Where a torch cable enters the last joint of a welding robot, it bends over an edge each time the wrist moves, up to 120°. A part is needed there that guides the cable, supports the end of a steel sleeve and keeps dust out of the drive. Its seat in the wrist is 48 mm across and 16 deep, followed by a 44.5 mm hole that opens 20 mm from the seat's mouth. From the mouth side, the sleeve (39.9 mm outside, 38 inside) reaches 10 mm in and turns at up to 59 rpm. The cable is 20 mm thick and has a 28 mm pin that must pass. Quantity: 300 yearly.

Cable and sleeve both rub here, slowly: 59 rpm on 40 mm is 0.12 m/s. Acetal runs dry against steel at that speed and is kind to the cable's jacket, and a round part like this is turned from rod.

The outside is 48.1 mm, a light press in the seat, with a 44 mm nose through the smaller hole; the whole is 22 mm long and stands 2 mm out of that hole. The sleeve runs in a 40.2 mm bore 11 mm deep, which leaves 1 mm beyond its end. A groove there holds a 1.5 mm O-ring that wipes the sleeve and shuts out dust.

Beyond it the bore narrows to 37 mm. That still passes the pin with 4.5 mm all round, and it keeps the bending cable off the sleeve's steel edge. The last 8 mm flare on a 17 mm radius, and a 2 mm radius rounds the inner edge, out to 43.5 mm. The flare alone would lead the cable through only 28° (its sine is 8/17) and meet the flat end at 41 mm in a sharp corner, on which the cable can rub when the wrist bends far. The rounded edge leads it on to 90°; the rest of the 120° the cable takes in its free bow outside the bush. The radius takes 1.25 mm of the 1.5 mm wide rim.

The part in CadQuery (millimetres):

```python
"""J6 bush."""

import cadquery as cq

LEAD = 0.5  # lead-in of bores and shaft ends
JOURNAL_PLAY = 0.1
WIPER_GROOVE = (2, 1.25)
DRUM_FLOOR = 62
J6_BUSH, J6_BUSH_NOSE, J6_BUSH_GRIP = (48, 16), (44, 6), 0.1  # its seat and its nose, which is the cable's bell mouth
J6_SLEEVE = (40, 1)
J6_SLEEVE_FROM = 52


def wiper_groove(d, z):
    """The groove for the O-ring on a tube of that diameter."""
    return cq.Workplane("XY", origin=(0, 0, z)).circle(d / 2 + WIPER_GROOVE[1]).extrude(WIPER_GROOVE[0] / 2, both=True)


J6_BUSH_LONG, J6_BUSH_R, J6_BUSH_WAY, J6_BUSH_BELL = J6_BUSH[1] + J6_BUSH_NOSE[1], (J6_BUSH[0] + J6_BUSH_GRIP) / 2, J6_SLEEVE[0] / 2 - J6_SLEEVE[1] - 0.5, 17
J6_BUSH_STEP, J6_BUSH_RUN = DRUM_FLOOR - J6_SLEEVE_FROM + 1, J6_SLEEVE[0] / 2 + JOURNAL_PLAY
J6_WIPER_Z = 4
J6_BELL_CENTRE = (J6_BUSH_WAY + J6_BUSH_BELL, J6_BUSH_LONG - 8)
J6_BUSH_EDGE = 2  # radius that leads from the bell to the flat end, tangent to both
J6_EDGE_Z = J6_BUSH_LONG - J6_BUSH_EDGE
J6_EDGE_CENTRE = (J6_BELL_CENTRE[0] - ((J6_BUSH_BELL - J6_BUSH_EDGE) ** 2 - (J6_EDGE_Z - J6_BELL_CENTRE[1]) ** 2) ** 0.5, J6_EDGE_Z)
J6_EDGE_START = tuple(b + (e - b) * J6_BUSH_BELL / (J6_BUSH_BELL - J6_BUSH_EDGE) for b, e in zip(J6_BELL_CENTRE, J6_EDGE_CENTRE))  # where it leaves the bell

bush = (
    cq.Workplane("XZ")
    .moveTo(J6_BUSH_R, 0)
    .lineTo(J6_BUSH_R, J6_BUSH[1] - 1)
    .lineTo(J6_BUSH_R - LEAD, J6_BUSH[1])
    .lineTo(J6_BUSH_NOSE[0] / 2, J6_BUSH[1])
    .lineTo(J6_BUSH_NOSE[0] / 2, J6_BUSH_LONG)
    .lineTo(J6_EDGE_CENTRE[0], J6_BUSH_LONG)
    .tangentArcPoint(J6_EDGE_START, relative=False)
    .tangentArcPoint((J6_BUSH_WAY, J6_BELL_CENTRE[1]), relative=False)
    .lineTo(J6_BUSH_WAY, J6_BUSH_STEP)
    .lineTo(J6_BUSH_RUN, J6_BUSH_STEP)
    .lineTo(J6_BUSH_RUN, LEAD)
    .lineTo(J6_BUSH_RUN + LEAD, 0)
    .close()
    .revolve(360, (0, 0, 0), (0, 1, 0))
    .cut(wiper_groove(J6_SLEEVE[0], J6_WIPER_Z))
)

result = bush
```
